Inside a 125 mm self-centring chuck this ring moves three jaws together when any of three bevel pinions is turned. Heights are from the chuck's back face: the ring turns on a 55.92 mm post in a 95 mm recess, between a stop at 30.4 mm and a ceiling at 37.6 mm; the jaws' teeth are 3.3 mm thick at 7 mm pitch and reach down to 34.7 mm; the pinions' axes lie radially at 19.5 mm, with 8 teeth of 30 degrees pressure angle, module 2.25 at 47.25 mm from the chuck's axis, cut from 38 mm outward. The jaws must not creep open under a 500 N cut, and 1,200 rings are needed a year.

The front carries a spiral ridge of 7 mm pitch, 3.5 mm wide, so the jaws' 3.3 mm teeth run in the gap with 0.2 mm of play. It makes just over two turns from 30 mm radius. Even at the start the slope is only 7/(2π x 30) = 0.037, well below steel's friction, so the jaws can't drive it back.

The back carries the crown teeth: 2 x 47.25/2.25 = 42 of them, between 38 and 47 mm radius, with straight flanks and 0.75 mm root radii for the cutter. One turn of the key then moves the jaws 7 x 8/42 = 1.3 mm.

The bore is 56 mm, 0.08 mm over the post, and the ring has 0.1 mm of end play on each side. Teeth and spiral rub under load, so it is 16MnCr5, case-hardened. Only the bore and both faces are ground afterwards.

The part in CadQuery (millimetres):

```python
"""Scroll. Bore and both faces are ground after hardening; no wheel here follows the spiral or the jaws' teeth"""

from math import asin, atan, cos, degrees, pi, radians, sin, tan
import cadquery as cq

EDGE = 0.5
POST_D = 56
SCROLL_D, SCROLL_BACK, SCROLL_ROOT, SCROLL_TOP, SPIRAL_R, SPIRAL_PITCH, SPIRAL_ARCS = 94, 30.5, 34.3, 37.5, 30, 7, 13
BEVEL_M, BEVEL_ANGLE, PINION_TEETH, CROWN_TEETH, BEVEL_PLAY, CROWN_ROOT_R = 2.25, 30, 8, 42, 0.15, 0.75
CONE_R, PINION_R, BEVEL_TIP = BEVEL_M * CROWN_TEETH / 2, BEVEL_M * PINION_TEETH / 2, 0.8 * BEVEL_M
CROWN_SLOPE = degrees(atan((PINION_R + (pi * BEVEL_M / 2 + BEVEL_PLAY) / 2 / tan(radians(BEVEL_ANGLE))) / CONE_R))
CROWN_FLANK = degrees(asin(sin(radians(BEVEL_ANGLE)) / cos(radians(CROWN_SLOPE))))
PINION_Z = 19.5
TOOTH_IN = 38


def polar(r, angle):
    return r * cos(radians(angle)), r * sin(radians(angle))


def scroll_blank():
    tip = lambda r: PINION_Z + (PINION_R - BEVEL_TIP) * r / CONE_R
    return (
        cq.Workplane("XZ")
        .polyline([
            (POST_D / 2, SCROLL_BACK + EDGE),
            (POST_D / 2 + EDGE, SCROLL_BACK),
            (TOOTH_IN, SCROLL_BACK),
            (TOOTH_IN, tip(TOOTH_IN)),
            (SCROLL_D / 2, tip(SCROLL_D / 2)),
            (SCROLL_D / 2, SCROLL_ROOT),
            (POST_D / 2, SCROLL_ROOT),
        ])
        .close()
        .revolve(360, (0, 0, 0), (0, 1, 0))
    )


def spiral(angle, side=0):
    """A point on the scroll's ridge: its middle, or its inner (-1) or outer (1) flank."""
    return polar(SPIRAL_R + SPIRAL_PITCH * (angle / 360 + side / 4), angle)


last, lean = 60 * SPIRAL_ARCS, tan(radians(CROWN_FLANK))

gap = (
    cq.Workplane("YZ")
    .polyline([(0, 0), (-6 * lean, -6), (6 * lean, -6)])
    .close()
    .extrude(SCROLL_D)
    .edges(">Z")
    .fillet(CROWN_ROOT_R)
    .translate((POST_D / 2, 0, 0))
    .rotate((0, 0, 0), (0, 1, 0), -CROWN_SLOPE)
    .translate((0, 0, PINION_Z))
)

ridge = cq.Workplane("XY", origin=(0, 0, SCROLL_ROOT)).moveTo(*spiral(0, 1))
for a in range(0, last, 60):
    ridge = ridge.threePointArc(spiral(a + 30, 1), spiral(a + 60, 1))
ridge = ridge.sagittaArc(spiral(last, -1), -SPIRAL_PITCH / 4)
for a in range(last, 0, -60):
    ridge = ridge.threePointArc(spiral(a - 30, -1), spiral(a - 60, -1))
ridge = ridge.sagittaArc(spiral(0, 1), -SPIRAL_PITCH / 4).close().extrude(SCROLL_TOP - SCROLL_ROOT)

scroll = scroll_blank().union(ridge)
for k in range(CROWN_TEETH):
    scroll = scroll.cut(gap.rotate((0, 0, 0), (0, 0, 1), 360 * k / CROWN_TEETH))

result = scroll
```
